- Carries the wheel bearing at the outer end of a rigid driven axle, and passes the brake's torque to the axle tube.
- Datum: the outer face, where a 12 mm retaining plate with a 55 mm hole is bolted on. The brake caliper hangs on that plate, behind the axle; its pads grip the disc about 95 mm from the axis.
- Four M8 screws on an 82 mm circle, at 45° to the horizontal, come from inboard into threads in the plate. Their heads are 13 mm across.
- Bearing: 62 mm outside, 16 mm wide, flush with the datum, its outer ring held both ways.
- The axle tube, 50 mm outside with a 4 mm wall, ends 30 mm inboard of the datum and is welded on.
- A 35 mm shaft turns inside, inboard of the bearing.
- Loads: 1.7 kN radial on the bearing, about 1.3 kN along the axle in cornering, and 350 N m of brake torque.
- 200 a year; road splash.

Everything here is round and on one axis, so the piece is turned. S355 matches the duty of the tube and can be welded to it.

The bearing's seat is 61.99 mm, for a light grip, and 16 mm deep. Behind it the bore steps to 55 mm, which leaves a 3.5 mm shoulder for the outer ring only. It then narrows to 46 mm, still 5.5 mm clear of the shaft. From the other end a 50.2 mm socket, 12 mm deep, locates the tube for welding.

The flange is 102 mm across, which leaves 5.5 mm outside the 9 mm screw holes; 5.5 mm also remains between holes and bearing seat. At 24 mm it is thick enough to surround the whole seat. Inboard the body drops to 62 mm, so the screw heads clear it by 3.5 mm.

Brake torque puts 350 / (4 × 0.041) = 2.1 kN on each screw joint. The caliper pulls on one side only, so its force of 350 / 0.095 = 3.7 kN adds 0.9 kN to each. At 45° to each other the two make 2.9 kN on the screws nearest the caliper, to be carried by friction. With a coefficient of 0.15 that takes 19 kN of clamping. M8 screws of class 8.8 give about 18 kN, which is too little; class 10.9 at 34 N m gives about 24 kN, which holds 3.6 kN. So the screws must be of class 10.9, and the faces of flange and plate must stay free of paint where they meet.

CAD program (CadQuery, mm):

```python
"""Tube end. z runs outboard along the axle from the middle of the vehicle; the datum, the outer face, is at z = 560."""

import cadquery as cq

CLEAR = {3: 3.4, 4: 4.5, 5: 5.5, 6: 6.6, 8: 9, 12: 12.3}
BEARINGS = {"608": (8, 22, 7), "3000": (10, 26, 12), "3001": (12, 28, 12), "6002": (15, 32, 9), "6003": (17, 35, 10),
            "3200": (10, 30, 14), "6204": (20, 47, 14), "6206": (30, 62, 16), "6007": (35, 62, 14)}
SEAT_GRIP = 0.01  # the seats of outer rings are bored to M7
REAR_TRACK = 1220
UPRIGHT_Z = -50
AXLE_TUBE_D = 50
AXLE_END = REAR_TRACK / 2 + UPRIGHT_Z
AXLE_BEARING_Z, AXLE_SHOULDER = AXLE_END - BEARINGS["6206"][2], 55
RETAINER_BOLT_R = 41

start, edge = AXLE_END - 42, 0.5
sleeve_d, flange_z = 62, AXLE_END - 24
flange_d = 102
tube_d, tube_stop = AXLE_TUBE_D + 0.2, AXLE_END - 30
bore_d, relief_z = 46, AXLE_BEARING_Z - 1
seat_d = BEARINGS["6206"][1] - SEAT_GRIP

# A half section (r, z), to be revolved about z.
half_section = [
    # outside
    (sleeve_d / 2 - edge, start),
    (sleeve_d / 2, start + edge),
    (sleeve_d / 2, flange_z),
    (flange_d / 2 - edge, flange_z),
    (flange_d / 2, flange_z + edge),
    (flange_d / 2, AXLE_END - edge),
    (flange_d / 2 - edge, AXLE_END),
    # inside
    (seat_d / 2 + edge, AXLE_END),
    (seat_d / 2, AXLE_END - edge),
    (seat_d / 2, AXLE_BEARING_Z),
    (AXLE_SHOULDER / 2 + edge, AXLE_BEARING_Z),
    (AXLE_SHOULDER / 2, AXLE_BEARING_Z - edge),
    (AXLE_SHOULDER / 2, relief_z),
    (bore_d / 2 + edge, relief_z),
    (bore_d / 2, relief_z - edge),
    (bore_d / 2, tube_stop + edge),
    (bore_d / 2 + edge, tube_stop),
    (tube_d / 2, tube_stop),
    (tube_d / 2, start + edge),
    (tube_d / 2 + edge, start),
]

retainer_bolts = (
    cq.Workplane("XY", origin=(0, 0, flange_z))
    .polarArray(RETAINER_BOLT_R, 45, 360, 4)
    .circle(CLEAR[8] / 2)
    .extrude(AXLE_END - flange_z)
)

result = (
    cq.Workplane("XZ")
    .polyline(half_section)
    .close()
    .revolve(360, (0, 0, 0), (0, 1, 0))
    .cut(retainer_bolts)
)
```
